Lower shell of a 1 m radio controlled racing sailboat. Datum: x aft from the bow tip, z up from the sheer line.
- Floats a boat of 4,000 g.
- Ends: bow plate's front at x = 12 mm, transom's aft face at x = 995 mm.
- Decks meet it at z = -7 mm. Shroud anchors stand 72.3 mm off the centreline at x = 521 mm, inside the deck's edge.
- A foil-shaped keel collar, 88.4 × 9.8 mm, passes through the bottom from x = 523.3 mm and is bonded there.
- A 6 mm rudder tube passes at x = 931 mm, a 3 mm drain at x = 520 mm, both on the centreline.
- Internal structure carries rig and keel; the shell takes water, bumps and what is bonded to it.
- Sun, fresh and salt water.
- 60 a year; no costly tooling.

Sixty shells a year without costly tooling point to sheet formed over a plug. ASA forms well and keeps its strength in sunlight. Since separate structure takes mast and keel, a 1.2 mm wall is enough, which saves weight.

The shape has to slide off the plug, so the hull is widest at its rim. The topsides lean in 3.5° below it, easing to about 2° at the narrow stem. The greatest beam is 166 mm at x = 600 mm, and the side still lies over 8 mm outside the shroud anchors at x = 521 mm. The greatest depth is 112 mm under the sheer at x = 500 mm, close to the keel.

The rim is trimmed 0.09 mm short of the joint, to be filled. The keel slot stands 0.1 mm clear of the collar all round and the tube's hole is 6.1 mm, both for adhesive. These openings and the drain are routed after forming.

The part in build123d (millimetres):

```python
"""Hull."""

import functools
import math
from build123d import *

LENGTH = 1000
BUMPER = 12  # the soft bow
BUNG_H = 5
STERN = LENGTH - BUNG_H
WALL = 1.2
BOND = 0.05  # glue line
TRIM = 0.09  # the shells are trimmed so far short of where they meet, and the joint is filled
FLARE = 3.5  # of the topsides, degrees
JOINT_Z = -7  # hull and decks meet here, on the flat of the topsides
LINES = [  # x, half beam, depth under the sheer, fullness in per cent
    (12, 7, 60, 60), (100, 31, 76, 60), (200, 52, 90, 61), (300, 65, 101, 63), (400, 74, 109, 66), (500, 80, 112, 68),
    (600, 83, 111, 68), (700, 82, 104, 68), (800, 79, 90, 67), (900, 74, 70, 64), (STERN, 67, 46, 60)]
SCUPPER_X, SCUPPER_D = 520, 3  # drains the well through the fin box to the sea
FIN_X, FIN_CHORD, FOIL_TAIL = 525, 85, 0.6
FIN_T = 6.4
BOX_PLAY = 0.02
BOX_WALL = 1.7
RUDDER_X = 931
TUBE_D = 6
FIN_SLOT = BOX_PLAY + BOX_WALL + 2 * BOND  # round the fin, in the hull
FAR = 200  # past any section of the hull


def cos(degrees):
    return math.cos(math.radians(degrees))


def tan(degrees):
    return math.tan(math.radians(degrees))


def fair(rows, x):
    """A row at x, on smooth curves through the given rows; straight on beyond their ends."""
    def slope(i, j):
        near = rows[max(i - 1, 0):i + 2]
        rates = [(b[j] - a[j]) / (b[0] - a[0]) for a, b in zip(near, near[1:])]
        if len(rates) == 1 and len(rows) > 2:
            return (3 * rates[0] - slope(1 if i == 0 else i - 1, j)) / 2
        return 2 * rates[0] * rates[-1] / (rates[0] + rates[-1]) if rates[0] * rates[-1] > 0 else 0

    k = min(max(sum(r[0] <= x for r in rows) - 1, 0), len(rows) - 2)
    a, b, columns = rows[k], rows[k + 1], range(1, len(rows[0]))
    h = b[0] - a[0]
    t = (x - a[0]) / h
    if not 0 <= t <= 1:
        end = k + (t > 1)
        return [rows[end][j] + slope(end, j) * (x - rows[end][0]) for j in columns]
    return [(1 + 2 * t) * (1 - t) ** 2 * a[j] + t * (1 - t) ** 2 * h * slope(k, j)
            + t * t * (3 - 2 * t) * b[j] + t * t * (t - 1) * h * slope(k + 1, j) for j in columns]


def stations(first, last, step):
    count = round((last - first) / step)
    return [first + (last - first) * k / count for k in range(count + 1)]


def both_sides(points):
    """Half an outline that ends on the centreline, carried on round the other side."""
    return points + [(x, -y) for x, y in points[-2::-1]]


def hull_section(x, inset=0, skirt=0):
    half, depth, fullness = fair(LINES, x)
    half, depth, full = half - inset, depth - inset + JOINT_Z, fullness / 100
    lean = min(depth * tan(FLARE), 0.25 * (half + inset))
    side = [(half, 0), (half - lean * full, -depth * full), ((half - lean) * full, -depth), (0, -depth)]
    rim = half + skirt * tan(FLARE)
    with BuildSketch() as section:
        with BuildLine():
            Bezier(*side)
            Bezier(*[(-y, z) for y, z in side])
            Polyline((half, 0), *([(rim, skirt), (-rim, skirt)] if skirt else []), (-half, 0))
        make_face()
    return Pos(0, JOINT_Z) * section.sketch


@functools.cache
def hull_body(inset=0, skirt=0):
    """All that lies so far inside the hull's surface, a little past both ends."""
    with BuildPart() as body:
        loft([Plane.YZ.offset(x) * hull_section(x, inset, skirt) for x in stations(BUMPER - 5, STERN + 7, 33)])
    return body.part


def slab(x0, x1, y0, y1, z0, z1):
    return Solid.make_box(x1 - x0, y1 - y0, z1 - z0, Plane((x0, y0, z0)))


def foil(chord, thickness, nose=0):
    """A symmetric NACA four-digit section with a square trailing edge, its nose at x = nose."""
    upper = [(nose + chord * f, foil_half(f, thickness)) for f in (1 - cos(k * 7.5) for k in range(12, -1, -1))]
    with BuildSketch() as section:
        with BuildLine():
            Spline(*both_sides(upper))
            Line(upper[0], (upper[0][0], -upper[0][1]))
        make_face()
    return section.sketch


def foil_half(f, thickness):
    """Half the thickness at the fraction f of the chord."""
    shape = 5 * (0.2969 * math.sqrt(f) - 0.126 * f - 0.3516 * f ** 2 + 0.2843 * f ** 3 - 0.1036 * f ** 4)
    return (thickness - 0.3 * FOIL_TAIL) * shape + f * FOIL_TAIL / 2


def fin_outline(grow):
    with BuildSketch() as outline:
        add(foil(FIN_CHORD, FIN_T, FIN_X))
        offset(amount=grow)
    return outline.sketch


with BuildPart() as hull:
    add(hull_body())
    add(slab(BUMPER, STERN, -FAR, FAR, -FAR, JOINT_Z - TRIM), mode=Mode.INTERSECT)
    add(hull_body(WALL), mode=Mode.SUBTRACT)
    extrude(fin_outline(FIN_SLOT), amount=-FAR, dir=(0, 0, 1), mode=Mode.SUBTRACT)  # for the fin box's collar
    with Locations((RUDDER_X, 0, 0)):
        Hole(TUBE_D / 2 + BOND, FAR)
    with Locations((SCUPPER_X, 0, 0)):
        Hole(SCUPPER_D / 2, FAR)

result = hull.part
```
